A therapy chair carries its drive unit on a cranked horizontal arm. This is the straight inner half, which plugs into a socket on the chair's lift.

- Socket: 40.8 mm high, 20.8 mm deep, 146 mm long, open at both ends. The arm shall pass right through it and take a push-in end plug.
- At the socket's middle an M10 stud enters from the rear and must press the arm's front wall forward onto the socket.
- 211 mm from the socket's middle it joins the outer half for good. That is 40 mm high and 20 mm wide, and turns 45 degrees forward in the horizontal plane.
- Loads at the socket: 120 N m of twist and 65 N m of vertical bending.
- It is pulled out and turned over to serve the other side.
- 200 needed yearly.

Twist is the larger load, so the section has to be closed. A 40 x 20 x 2 mm box tube of S235 carries 120 N m at 120,000 / (2 x 38 x 18 x 2) = 44 MPa in shear. With the 40 mm side upright, 65 N m of bending adds 31 MPa. The tube leaves 0.8 mm of play in the socket, enough for coating and for easy removal.

One end is square for the plug. The other is mitred at 22.5 degrees, half the turn, so both halves meet on equal faces for the weld. Along its centre line the tube is 286 mm long, which takes the square end 2 mm beyond the socket.

A single 10.5 mm hole, 75 mm from the square end, goes through the rear wall only. The stud passes it and bears on the inside of the front wall. The hole is at mid-height, where vertical bending is least, and stays in line when the arm is turned over.

CAD program (OpenSCAD, mm):

```openscad
// Inner arm: z runs along it from the square end, with the socket's middle at z = 75; x points to the rear and y up.

$fn = 96;

PLUG_HEAD = 3;
ARM_W = 20;
ARM_H = 40;
ARM_END = 78;
ARM_BEND_Y = -211;
ARM_ANGLE = 45;
ARM_WALL = 2;
ARM_R = 3;
HOLE_D = 10.5;

length = ARM_END - PLUG_HEAD - ARM_BEND_Y;
spare = 30;
eps = 0.01;

module rounded_rectangle(w, h, r) {
    offset(r = r) square([w - 2 * r, h - 2 * r], center = true);
}

module box_tube(w, h, wall = 2, r = 3) {
    difference() {
        rounded_rectangle(w, h, r);
        rounded_rectangle(w - 2 * wall, h - 2 * wall, r - wall);
    }
}

difference() {
    linear_extrude(length + ARM_W / 2)
        box_tube(ARM_W, ARM_H, ARM_WALL, ARM_R);

    // mitre of the far end
    translate([0, 0, length])
        rotate([0, -ARM_ANGLE / 2, 0])
            translate([-ARM_W, -ARM_H, 0])
                cube([2 * ARM_W, 2 * ARM_H, spare]);

    // socket's hole, through the rear wall only
    translate([ARM_W / 2 + eps, 0, ARM_END - PLUG_HEAD])
        rotate([0, -90, 0])
            cylinder(d = HOLE_D, h = 2 * ARM_WALL + eps);
}
```
